Under a cleaning drone, a long spray pipe slides and turns in two supports. The front one clamps it. This one, behind, only guides it, and it also carries the hose.

Datum: the pipe's axis at the support's mid-thickness; x right (seen from the front), y up, z forward.
- Pipe: 16 mm outside, of laminate. It slides 700 mm and turns 180°, by hand.
- Deck: underside at y = 61, 3 mm thick, with 4.5 mm holes at x = ±19, z = 0.
- Hose eye: a 2 mm plate with a 5.5 mm hole, on the left face at x = −8, y = −27. The hose pulls down with 111 N.
- A 25 mm ring on the pipe strikes the rear face, at z = −8, at full stroke.
- With the pipe drawn out, its overhang presses up with about 30 N.
- Wet and gritty.
- 100 a year.

Loads are small, but the pipe must run straight and the hose must never come loose. I mill the hanger from 16 mm thick 6061, as one outline with all its big openings cut from the front, and anodise it.

The bore is 16.2 mm, loose enough to slide when there is grit about. Nearly 6 mm of wall surrounds it, so the stop ring lands on solid metal.

The head widens to 52 mm to reach both deck holes, where M4 threads go 8.5 mm deep. A window of 18 x 32 mm takes out weight between head and bore. The two legs beside it are at least 7 mm wide, so even if one carried the whole hose, the direct pull would be only 111 / (7 × 16) = 1 MPa. The hose hangs off centre, though: on the right leg alone, 21 mm from the hose's line, bending would add 111 × 21 / (16 × 7² / 6) = 18 MPa. That makes 19 MPa, still far below the 240 MPa at which 6061-T6 yields.

Below the bore is a 16 mm wide tongue with an M5 thread right through it. The hose plate's screw has the full width to hold in, and medium threadlocker keeps the swinging hose from turning it out.

The part in FreeCAD (millimetres):

```python
"""Rear hanger."""

from math import radians, sin, tan

import FreeCAD as App
import Part
from FreeCAD import Vector

PITCH = {2: 0.4, 2.5: 0.45, 3: 0.5, 4: 0.7, 5: 0.8}
POINT = tan(radians(31))  # height of a 118 degree drill point over its radius
FRONT_Z = 270
SIDES = (1, -1)
BLOCK_H = 32
DECK = 3
FLOOR_Z = FRONT_Z - BLOCK_H / 2  # top of the lower deck
BELLY_Z = FLOOR_Z - DECK
DECK_THREAD = 8.5
LANCE_Z = 190
BOOM_D = 16
HANGER_T = 16
HANGER_TOP = 26
HANGER_R = 14
HANGER_SCREW_X = 19
HANGER_WINDOW, HANGER_WINDOW_Y, JAW_X, JAW_Z, JAW_SCREW = (18, 32), 36, 8, -34, -27
GUIDE_BORE = BOOM_D + 0.2


def outline(corners):
    """A flat face from its corners: (x, y), or (x, y, radius) where one is rounded."""
    points = [Vector(c[0], c[1], 0) for c in corners]
    arcs, ends = [], []
    for i, c in enumerate(corners):
        p = points[i]
        if len(c) > 2 and c[2]:
            r = c[2]
            back = (points[i - 1] - p).normalize()
            ahead = (points[(i + 1) % len(points)] - p).normalize()
            half = back.getAngle(ahead) / 2
            start = p + back * (r / tan(half))
            end = p + ahead * (r / tan(half))
            middle = p + (back + ahead).normalize() * (r / sin(half) - r)
            arcs.append(Part.Arc(start, middle, end).toShape())
            ends.append((start, end))
        else:
            arcs.append(None)
            ends.append((p, p))
    edges = []
    for i, arc in enumerate(arcs):
        if arc:
            edges.append(arc)
        edges.append(Part.LineSegment(ends[i][1], ends[(i + 1) % len(ends)][0]).toShape())
    return Part.Face(Part.Wire(edges))


def core_depth(d, depth):
    """How deep the core hole of a blind thread is drilled."""
    return depth + 3 * PITCH[d]


def tapped(d, depth, origin, way):
    """A blind thread from the origin along way, over its core hole."""
    r, floor = (d - PITCH[d]) / 2, core_depth(d, depth)
    thread = Part.makeCylinder(d / 2, depth, origin, way)
    core = Part.makeCylinder(r, floor, origin, way)
    point = Part.makeCone(r, 0, POINT * r, origin + way * floor, way)
    return thread.multiFuse([core, point]).removeSplitter()


def hanger_outline():
    """About the pipe's axis. Only the front support has the wing; this one is made without it."""
    right = [(JAW_X, JAW_Z, 2), (JAW_X, -HANGER_R - 1, 5.5), (HANGER_R, -6, 8), (HANGER_R, 20, 20), (HANGER_TOP, top - 12, 6), (HANGER_TOP, top)]
    left = [(-p[0], *p[1:]) for p in reversed(right)]
    return outline(right + left)


top = BELLY_Z - LANCE_Z
profile = hanger_outline()
profile.translate(Vector(0, 0, -HANGER_T / 2))
hanger = profile.extrude(Vector(0, 0, HANGER_T))

hanger = hanger.cut(Part.makeCylinder(GUIDE_BORE / 2, HANGER_T + 2, Vector(0, 0, -HANGER_T / 2 - 1)))

width, length = HANGER_WINDOW
reach = (length - width) / 2
window = Part.makeBox(width, 2 * reach, HANGER_T + 2, Vector(-width / 2, HANGER_WINDOW_Y - reach, -HANGER_T / 2 - 1))
window = window.multiFuse([
    Part.makeCylinder(width / 2, HANGER_T + 2, Vector(0, HANGER_WINDOW_Y + s * reach, -HANGER_T / 2 - 1))
    for s in SIDES
]).removeSplitter()
hanger = hanger.cut(window)

for sx in SIDES:
    hanger = hanger.cut(tapped(4, DECK_THREAD, Vector(sx * HANGER_SCREW_X, top, 0), Vector(0, -1, 0)))

hanger = hanger.cut(Part.makeCylinder(5 / 2, 2 * (JAW_X + 1), Vector(-JAW_X - 1, JAW_SCREW, 0), Vector(1, 0, 0)))

result = hanger.removeSplitter()
Part.show(result)
```
